- Purpose: the printing plate of a self-inking office stamp. It picks up ink and prints three lines of text inside a frame line.
- Back: stuck flat on a 58 x 22 mm seat, which is the datum. The printing face must be 2.3 mm above it.
- Ink: at rest the face is pressed up to 0.7 mm into a soft foam pad with water-based ink. Only the text and frame may take ink.
- Paper: pressed on with 50 N for a firm print, on desks that are never quite flat.
- The wording differs by customer.
- Needed: 200,000 a year.

The plate has to yield to an uneven desk and carry water-based ink, so it is natural rubber, pressed and cured in a mould that also forms the text.

The relief is 1.1 mm deep. With the face 0.7 mm in the foam, the ground still stays 0.4 mm clear of it. That leaves 1.2 mm of solid rubber behind the relief to hold the plate together.

A border, 1.3 mm wide at its crest, prints the frame line. Inside it lie three raised bars, 46 x 2.6 mm at the foot and at a pitch of 5.5 mm, where the customer's lines of text go. The bars and the border's inner side have flanks sloped at 12 degrees: they prop the raised parts under pressure and let the rubber out of the mould. The outer edge slopes by 3 degrees for the same release.

The model, in FreeCAD:

```python
"""Text die."""

import math

import FreeCAD as App
import Part
from FreeCAD import Vector

DIE_L, DIE_W, DIE_T, DIE_R = 58, 22, 2.3, 1
RELIEF, RELIEF_SLOPE, BORDER = 1.1, 12, 1.4
TEXT_L, TEXT_W, TEXT_PITCH, TEXT_LINES = 46, 2.6, 5.5, 3


def rounded_rect(length, width, radius, center):
    x, y = length / 2 - radius, width / 2 - radius
    corners = [(x, y), (-x, y), (-x, -y), (x, -y)]
    arcs = [
        Part.makeCircle(
            radius, center + Vector(cx, cy, 0), Vector(0, 0, 1), 90 * i, 90 * (i + 1)
        )
        for i, (cx, cy) in enumerate(corners)
    ]
    edges = []
    for i, arc in enumerate(arcs):
        following = arcs[(i + 1) % 4]
        start = arc.valueAt(arc.LastParameter)
        end = following.valueAt(following.FirstParameter)
        edges += [arc, Part.LineSegment(start, end).toShape()]
    return Part.Wire(edges)


def tapered_block(length, width, center, height, slope):
    """Rounded block that narrows from center towards center + height."""
    inset = abs(height) * math.tan(math.radians(slope))
    base = rounded_rect(length, width, DIE_R, center)
    end = rounded_rect(
        length - 2 * inset,
        width - 2 * inset,
        DIE_R - inset,
        center + Vector(0, 0, height),
    )
    return Part.makeLoft([base, end], True, True)


die = tapered_block(DIE_L, DIE_W, Vector(0, 0, 0), DIE_T, 3)

relief = tapered_block(
    DIE_L - 2 * BORDER,
    DIE_W - 2 * BORDER,
    Vector(0, 0, DIE_T),
    -RELIEF,
    RELIEF_SLOPE,
)

text = [
    tapered_block(
        TEXT_L,
        TEXT_W,
        Vector(0, (i - (TEXT_LINES - 1) / 2) * TEXT_PITCH, DIE_T - RELIEF),
        RELIEF,
        RELIEF_SLOPE,
    )
    for i in range(TEXT_LINES)
]

result = die.cut(relief).multiFuse(text).removeSplitter()
Part.show(result)
```
